This shaft carries a floor robot's driven wheel and turns it with up to 0.3 N m; the tyre, centred at -9.3 mm, adds 7 N of weight and 10 N of thrust. Positions run along the axis from the gear case's inner face, outward from the robot positive. A sintered bush of 5 mm bore lies from -5.8 to -0.8, and one of 3 mm bore from 10.5 to 14.5, where the gear cover closes its seat. The nylon gear's hub, 8.8 mm across and bored 4.92 mm, grips from 1.75 to 8.8, where an inner lip of 3.2 mm bore has to meet a shoulder. The plastic wheel has a socket from -13 to -6.4 with two flats 3.5 mm apart, and is held by an M2 x 6 screw through a 1.5 mm web. Two per robot make 200,000 a year.

Free-cutting steel bar, turned, gives both bearing seats on one axis in one clamping. The shaft is 4.98 mm in diameter and steps down to 2.98 mm at 8.8 mm; that step stops the gear's lip, so the press needs no gauge. It ends at 14.2, 0.3 mm short of the closed end of the bush's seat.

The gear's seat has a straight knurl of 0.5 mm pitch from 2.5 to 6.5, raised to 5.15 mm over its crests, because on smooth steel the gear would slip. The press of 0.06 mm alone grips moist nylon (about 1,200 MPa) with 6 MPa; over 100 mm² and at a friction of 0.2 that holds 0.3 N m when new, and creep leaves about half of it, against the 0.3 N m needed. The knurl's 32 ridges stand 0.085 mm above the steel and are 4 mm long. If only half their height bites, 0.3 N m puts 120 N on 5.4 mm² of nylon, which is 22 MPa; moist nylon yields at about 40. The plain steel from 6.5 to the step still centres the gear, and the knurl never passes the large bush, as the shaft goes in with its flats first.

Two milled flats, 3.5 mm apart and 6.8 mm long, drive the wheel. At 0.3 N m they press on the plastic with about 22 MPa at their edges, which a moulded wheel can bear. An M2 thread 6.5 mm deep takes the 4.5 mm of screw that passes the web, and leaves 0.75 mm of steel to each flat. Bending at the large bush is low: 12 N x 6 mm on 5 mm is 6 MPa. Chamfers of 0.3 mm lead it into the bushes and the gear.

The part in FreeCAD (millimetres):

```python
"""Axle."""

import FreeCAD as App
import Part
from FreeCAD import Vector

AXLE_D, AXLE_END_D, AXLE_Z, AXLE_FLAT, FLAT_L = 5, 3, (-13, 8.8, 14.2), 1.75, 6.8  # two flats drive the wheel
AXLE_PLAY, AXLE_TAP = 0.02, (6.5, 8)  # under the nominal size; depths of the M2 thread and of its hole
AXLE_KNURL = (2.5, 6.5, 5.15, 32)  # straight knurl that keeps the gear from slipping: from, to, diameter over the crests, ridges
ORIGIN, Z = Vector(0, 0, 0), Vector(0, 0, 1)


def outline(points):
    """A face through the corners."""
    return Part.Face(Part.makePolygon(points + points[:1]))


def block(x0, x1, y0, y1, z0, z1):
    return Part.makeBox(x1 - x0, y1 - y0, z1 - z0, Vector(x0, y0, z0))


def bore(d, z0, z1):
    return Part.makeCylinder(d / 2, z1 - z0, Vector(0, 0, z0))


def turned(profile):
    """The profile (r, z) revolved about z."""
    return outline([Vector(x, 0, z) for x, z in profile]).revolve(ORIGIN, Z, 360)


def polar(shape, count):
    """Copies of the shape, evenly spaced about z."""
    return [shape.rotated(ORIGIN, Z, i * 360 / count) for i in range(count)]


low, step, high = AXLE_Z
r, end = (AXLE_D - AXLE_PLAY) / 2, (AXLE_END_D - AXLE_PLAY) / 2
near, far, crests, ridges = AXLE_KNURL
foot, half = r - 0.1, crests / 2 - r + 0.1
ridge = outline([Vector(foot, -half, near), Vector(crests / 2, 0, near), Vector(foot, half, near)]).extrude(Vector(0, 0, far - near))  # the shallow roots that rolling leaves between the ridges aren't drawn
axle = turned([(0, low), (r - 0.3, low), (r, low + 0.3), (r, step - 0.3), (r - 0.3, step), (end, step), (end, high - 0.3), (end - 0.3, high), (0, high)])
axle = axle.multiFuse(polar(ridge, ridges)).removeSplitter()
axle = axle.cut(polar(block(AXLE_FLAT, 4, -3, 3, low, low + FLAT_L), 2))
axle = axle.cut(bore(2, low, low + AXLE_TAP[0])).cut(bore(1.6, low, low + AXLE_TAP[1]))

result = axle.removeSplitter()
Part.show(result)
```
